The lifting fork of our dolly robot has an upright heel, a 6 mm steel channel that is open at the top. It rises 150 mm past a fixed sheet cover. With the fork down, its top edge is 7 mm below the cover's lower edge. Please close the top of the gap between the two, so that no finger can get in.

Measure from the heel's inner front face. The cover's front face is 24 mm behind it, parallel. The heel is 268 mm wide inside, and its two inner corners have a radius of 8 mm. Its top edge is level. The part travels with the heel and must never touch the cover, allowing 2 mm for play and paint. People will lean on it: take 500 N on any 50 mm of its length. The heel is welded and then powder coated. We need 300 a year.

The part has to bridge most of a 24 mm gap and stay clear of a cover that it slides past. A flat strip does that: 267 mm long, to fit between the heel's sides, and 20 mm deep, which leaves 4 mm to the cover. That is twice the allowance and still too narrow for a finger.

With the fork down, the strip alone is not safe on the present heel. It lies 7 mm below the cover's lower edge there, so the opening is √(4² + 7²) = 8 mm, and a fingertip in it is nipped as the fork rises. I therefore ask the heel's designer to make the heel 10 mm taller before any strip is welded in, and the strip is drawn for that new top edge: it then starts 3 mm above the cover's lower edge, and the gap is 4 mm all the way.

I make it from 6 mm S235, the heel's own thickness, so that it welds in evenly and is coated with it. Leaning on the free edge gives 500 × 20 = 10,000 N mm over 50 mm of strip, or 33 MPa. The two front corners are rounded to 9 mm, so that they seat inside the heel's 8 mm bends without fouling. A strip of the full 268 mm would have no room, and a folded channel can easily come out half a millimetre narrow: at 267 mm, the strip leaves 0.5 mm at each end for the weld to bridge. There are no holes or folds, so it is laser-cut and tumbled, which takes the sharpness off the edge that hands meet.

The part in CadQuery (millimetres):

```python
"""Heel cap. x points back, from the heel to the cover: the heel's inner front face is at x = -102, the cover's front face at x = -78. z = 0 is the top edge of the heel once it is 10 mm taller: with the fork down, 3 mm above the cover's lower edge."""

import cadquery as cq

HEEL_X = -108
FORK_HALF = 140
FORK_T = 6
FORK_R = 8
HOOD_X = -78
END_GAP = 0.5  # at each end, for the weld to bridge: a folded heel can come out narrow

FORK_IN = FORK_HALF - FORK_T
CAP_HALF = FORK_IN - END_GAP

cap = (
    cq.Workplane("XY", origin=(HEEL_X + FORK_T, 0, -FORK_T))
    .box(HOOD_X - 4 - (HEEL_X + FORK_T), 2 * CAP_HALF, FORK_T, centered=(False, True, False))
    .faces("<X")
    .edges("|Z")
    .fillet(FORK_R + 1)
)

result = cap
```
